Inside a pump's barrel a spring must push on a cap at the other end of the barrel's spline. Three of these parts carry the force along the spline. Datum: the cap's floor.

- Spring side: a flat steel washer, 23 × 31.5, at 30.4 mm from the datum.
- Path: three slots in the barrel, 2.2 mm wide, with the part's axis 12.7 mm from the shaft's.
- Toward the shaft the slots are open, over 3.6 mm wide, as a tooth of the barrel's spline is left out at each. A split spring band in the barrel, 23.4 mm across, keeps the parts from moving inward.
- The slots start 27.2 mm from the datum, at the floor of the spring's room.
- Until the cap is fitted, the spring pushes the parts forward, and they must not slip through the slots.
- Load: 290 N shared by three.
- It turns with the barrel at up to 3,600 rpm, in oil.
- 18,000 a year.

About 97 N has to travel 30 mm through a narrow slot. A 2 mm round pin fits with 0.2 mm of play. It carries 31 N/mm², and would buckle only at π² × 210,000 × 0.785 / 30.4² = 1.8 kN.

A head of 3 mm, 1 mm thick, keeps it from slipping through: the slot is 2.2 wide at the pin's axis, so the head lands on the floor of the spring's room. This needs the band: nearer the shaft the head would drop through. The pin's inner side lies 12.7 − 1 = 11.7 mm from the shaft's axis, just where the 23.4 mm band holds it. In the finished pump it stands 2.2 mm clear of that floor, and all the force reaches the cap. A small bevel breaks its rear edge.

At 18,000 a year the pin is cold headed from 23MnB4 wire, which wastes almost nothing, and a head this small forms easily. It is hardened to 40 HRC so that its ends don't mushroom, then tumbled.

CAD program (OpenSCAD, mm):

```openscad
// Load pin. The cap's floor, the brief's datum, is at z = 5.2; the head is at the spring's end, toward -z.

$fn = 96;

HUB_END = 4.5;
PIN_D = 2;
PIN_HEAD = [3, 1];  // diameter, height
HEAD_CHAMFER = 0.25;
PIN_BACK = -25.2;
PIVOT_FLOOR = HUB_END + 0.7;

module load_pin() {
    head_r = PIN_HEAD[0] / 2;
    head_top = PIN_BACK + PIN_HEAD[1];

    rotate_extrude()
        polygon([
            [0, PIN_BACK],
            [head_r - HEAD_CHAMFER, PIN_BACK],
            [head_r, PIN_BACK + HEAD_CHAMFER],
            [head_r, head_top],
            [PIN_D / 2, head_top],
            [PIN_D / 2, PIVOT_FLOOR],
            [0, PIVOT_FLOOR]
        ]);
}

load_pin();
```
